- Closes the front of a folded sheet box under a carrier's deck, and holds the controls there.
- Datum: bottom middle of the panel's outer face; y to the robot's right, z up.
- Box: the side walls turn in across the front and end at y = ±125, lying on this face. Underside of the deck at z = 188. The side walls' bottom flanges end at y = ±134. A foam seal, 24 mm wide, runs under the box's edge.
- Stop button (70, 120) and battery gauge (−70, 120): 22 mm necks.
- Camera (0, 140): 19 mm neck.
- Tow handle: M6 at (±60, 50); pull about 150 N.
- Strap loops: 4 mm legs at y = ±105, z = 137 and 163; up to 200 N each.
- 25 a year. The box is painted after it is joined.

The panel is 2 mm 5052 sheet, laser cut with all its holes and bent once. It is then welded into the box and coated with it.

The width is 266 mm. That leaves 1 mm to the side walls' bottom flanges at each end, and laps 8 mm behind the turned-in walls, where it is welded. The height is 188 mm, so the top edge meets the deck from below.

The bottom edge is bent inward by 26 mm. This gives the foam seal a flat seat and stiffens the edge nearest the tow handle.

The holes follow the fittings: 22.3 mm for button and gauge, 19.3 mm for the camera, 6.6 mm for the handle's screws and 4.5 mm for the loops' legs. The loops sit 20 mm inside the edges of the turned-in walls, close to the welds that carry their pull.

The model, in CadQuery:

```python
"""Box front. Its outer face is on x = 0 and looks along +x, so y points to the robot's left here, against the brief's y."""

import cadquery as cq

CLEAR = {3: 3.4, 4: 4.5, 5: 5.5, 6: 6.6, 8: 9}
SKIN, BEND_R = 2, 2  # sheet, and its inside bend radius
BOX_W = 320
BOX_Z = 210
DECK_Z = 400
BOX_H = DECK_Z - BOX_Z
BOX_FOOT = 26
STOP_BUTTON_AT, CAMERA_AT, STOP_HOLE, CAMERA_D = (70, 120), (0, 140), 22.3, 19  # across and up the front face
GAUGE_AT = (-70, 120)
HANDLE_Z = 50
HANDLE_SPAN = 120
FRONT_LOOP_Y, FRONT_LOOP_Z = 105, 150  # across and up the front face
LOOP_SPAN = 26

OUTER_R = BEND_R + SKIN

end = (
    cq.Workplane("XZ")
    .moveTo(-BOX_FOOT, 0)
    .lineTo(-OUTER_R, 0)
    .tangentArcPoint((0, OUTER_R), relative=False)
    .lineTo(0, BOX_H - SKIN)
    .lineTo(-SKIN, BOX_H - SKIN)
    .lineTo(-SKIN, OUTER_R)
    .tangentArcPoint((-OUTER_R, SKIN), relative=False)
    .lineTo(-BOX_FOOT, SKIN)
    .close()
    .extrude(BOX_W / 2 - BOX_FOOT - 1, both=True)
)

# holes in the front face
end = (
    end.copyWorkplane(cq.Workplane("YZ"))
    .pushPoints([(-y, z) for y, z in (STOP_BUTTON_AT, GAUGE_AT)])
    .hole(STOP_HOLE, SKIN)
    .pushPoints([(-CAMERA_AT[0], CAMERA_AT[1])])
    .hole(CAMERA_D + 0.3, SKIN)
    .pushPoints([(s * HANDLE_SPAN / 2, HANDLE_Z) for s in (-1, 1)])
    .hole(CLEAR[6], SKIN)
    .center(0, FRONT_LOOP_Z)
    .rarray(2 * FRONT_LOOP_Y, LOOP_SPAN, 2, 2)
    .hole(CLEAR[4], SKIN)
)

result = end
```
